Pallets are wheeled up beside a robot and must end in the same place each time. This is the right-hand guide along the pallet's inner side; 120 a year. Datum: the pallet's inner rear corner at the guide's mounting level, mm.

- The pallet is 1,200 long and slides along the guide's face until it meets a stop bar at the rear end.
- The stop bar, 60 high, stands out 80 and takes 8 kN at its tip.
- In front, a lead-in bar 120 long, 45 high and 8 thick turns away from the pallet by 30°. It needs support from below.
- Two cross tubes below accept M8 screws 30 in from the face, at 360, 440, 1,070 and 1,150 ahead of the datum.
- An M12 × 1 sensor looks through the face, 33 up and 30 ahead.
- Wheels and wood scrape along it.

An angle gives a face for the pallet and a foot for the screws in one piece. I cut it from 5 mm S235 and bend it once: upright leg 50 mm, flat leg 70 mm, straight for 1,250 mm, so the pallet is guided over its whole length.

At the front the flat leg runs on for 104 mm as a gusset under the lead-in bar. Its edge follows the bar's 30° face and ends 15 mm from the guide's face, clear of the bend.

Four M8 screws at about 16 kN each, with friction of 0.2, hold 13 kN along the guide against the pallet's 8. The holes are 9 mm. The sensor's thread is cut straight into the upright leg, and a thin nut locks it. Zinc plating after welding suits a face that paint would soon be scraped from.

CAD program (CadQuery, mm):

```python
"""Pallet guide. Its face is x = 0 and its mounting level z = 0; y runs to the rear, and the pallet's inner rear corner lies at y = 550."""

from math import cos, radians, tan
import cadquery as cq

CLEARANCE = {3: 3.4, 4: 4.5, 5: 5.5, 6: 6.6, 8: 9.0, 10: 11.0, 12: 13.5}
DECK, DECK_THICK = 100, 15
UNDER = DECK - DECK_THICK
FORKS_AT = (-560, 150)
GUIDE, GUIDE_OUT, GUIDE_SCREW = (50, 5), 400, 370  # upright leg and thickness; face and screws, from the robot's middle
GUIDE_SPAN, GUIDE_FLAT, GUIDE_SCREWS_APART = (-700, 550), 70, 80  # ends of the straight; width of the flat leg; two screws on each cross tube
LEAD_BAR, LEAD_ANGLE = (120, 8), 30  # length, thickness
SENSOR_AT = 520
SENSOR_HEIGHT = 118

GUIDE_SCREWS_AT = [y + s * GUIDE_SCREWS_APART / 2 for y in FORKS_AT for s in (-1, 1)]
GUIDE_HOLES = [(GUIDE_SCREW - GUIDE_OUT, y) for y in GUIDE_SCREWS_AT]
GUIDE_SENSOR = (0, SENSOR_AT, SENSOR_HEIGHT - UNDER)

(leg, t), (front, rear), slope = GUIDE, GUIDE_SPAN, tan(radians(LEAD_ANGLE))
nose, root = LEAD_BAR[0] * cos(radians(LEAD_ANGLE)), 3 * t

angle = (
    cq.Workplane("XZ", origin=(0, front, 0))
    .moveTo(-GUIDE_FLAT, 0)
    .lineTo(-2 * t, 0)
    .tangentArcPoint((0, 2 * t), relative=False)
    .lineTo(0, leg)
    .lineTo(-t, leg)
    .lineTo(-t, 2 * t)
    .tangentArcPoint((-2 * t, t), relative=False)
    .lineTo(-GUIDE_FLAT, t)
    .close()
    .extrude(-(rear - front))
)
lead = (
    cq.Workplane("XY")
    .polyline([
        (-GUIDE_FLAT, front),
        (-GUIDE_FLAT, front - nose),
        (-nose * slope, front - nose),
        (-root, front - root / slope),
        (-root, front),
    ])
    .close()
    .extrude(t)
)
screws = cq.Workplane("XY").pushPoints(GUIDE_HOLES).circle(CLEARANCE[8] / 2).extrude(t)
sensor = cq.Workplane("YZ", origin=GUIDE_SENSOR).circle(12 / 2).extrude(-t)

result = angle.union(lead).cut(screws).cut(sensor)
```
